When a switch opens a 40 kW motor load at 400 V, an arc follows the blade tips. This plate helps to pull it off, divide it and cool it. Four stand in each pole, 10° apart round the shaft, and we use 600,000 a year.

Measure radially from the shaft axis and sideways from the pole's middle plane. The two blades' outer faces are 4.1 mm from the plane near their tips, and the tips sweep a radius of 24.4 mm. Two insulating side boards have inner faces 11.25 mm and outer faces 12.75 mm from the plane. Each offers the plate two 2 mm holes, at radii 29 and 37 mm. The housing's walls are 13.4 mm from the plane, so nothing may stand out more than 0.65 mm from the boards. A hub fills the space inside radius 17, and a front wall limits the plate to 43 mm. The plates must also hold the boards together.

The plate must be magnetic to draw the arc, and soft enough to stake. I choose 1 mm DC01 sheet, blanked and zinc plated.

It is 22.5 mm wide, filling the space between the boards, and runs from radius 18.5 to 39.5 mm. A 12 mm notch lets the blades through, with 1.9 mm to each side of them. Its legs flank the blades' path. The arc forms about 7 mm before the first plate, and has steel on both sides as soon as the blades draw it there. The notch ends at 26 mm, about 1.6 mm beyond the swept tips.

Two tabs on each side are 1.6 mm wide. With the 1 mm thickness their diagonal is 1.9 mm, so they pass through the 2 mm round holes. Outside the boards each tab is staked into a head 2.8 mm wide and 0.4 mm high, which leaves 0.25 mm to the housing. The heads clamp the boards against the plate's edges without screws.

The part in FreeCAD (millimetres):

```python
"""Splitter. As staked: each tab ends in a flat head."""

import FreeCAD as App
import Part
from FreeCAD import Vector

CHUTE_W, BOARD_T = 25.5, 1.5
SPLITTER_T = 1
SPLITTER_FROM = 18.5
SPLITTER_TO = 39.5
NOTCH_W, NOTCH_R, NOTCH_ROUND = 12, 26, 1.5
TAB_W = 1.6
TAB_RADII = (29, 37)
TAB_HEAD_D = 2.8
TAB_HEAD_H = 0.4
CHUTE_IN = CHUTE_W / 2 - BOARD_T


def splitter_blank(tab_out):
    """Lies flat, y outward from the shaft; its legs flank the blades, and the root of its notch just clears their tips."""
    z = -SPLITTER_T / 2
    plate = Part.makeBox(2 * CHUTE_IN, SPLITTER_TO - SPLITTER_FROM, SPLITTER_T,
                         Vector(-CHUTE_IN, SPLITTER_FROM, z))

    notch = Part.makeBox(NOTCH_W, 2 * (NOTCH_R - SPLITTER_FROM), SPLITTER_T,
                         Vector(-NOTCH_W / 2, 2 * SPLITTER_FROM - NOTCH_R, z))
    upright = [e for e in notch.Edges if e.BoundBox.ZLength > SPLITTER_T / 2]
    plate = plate.cut(notch.makeFillet(NOTCH_ROUND, upright))

    tab_l = CHUTE_W + 2 * tab_out
    tabs = [Part.makeBox(tab_l, TAB_W, SPLITTER_T, Vector(-tab_l / 2, r - TAB_W / 2, z))
            for r in TAB_RADII]
    return plate.multiFuse(tabs).removeSplitter()


heads = []
for r in TAB_RADII:
    for way in (-1, 1):
        heads.append(Part.makeCylinder(TAB_HEAD_D / 2, TAB_HEAD_H,
                                       Vector(way * CHUTE_W / 2, r, 0), Vector(way, 0, 0)))

result = splitter_blank(0).multiFuse(heads).removeSplitter()
Part.show(result)
```
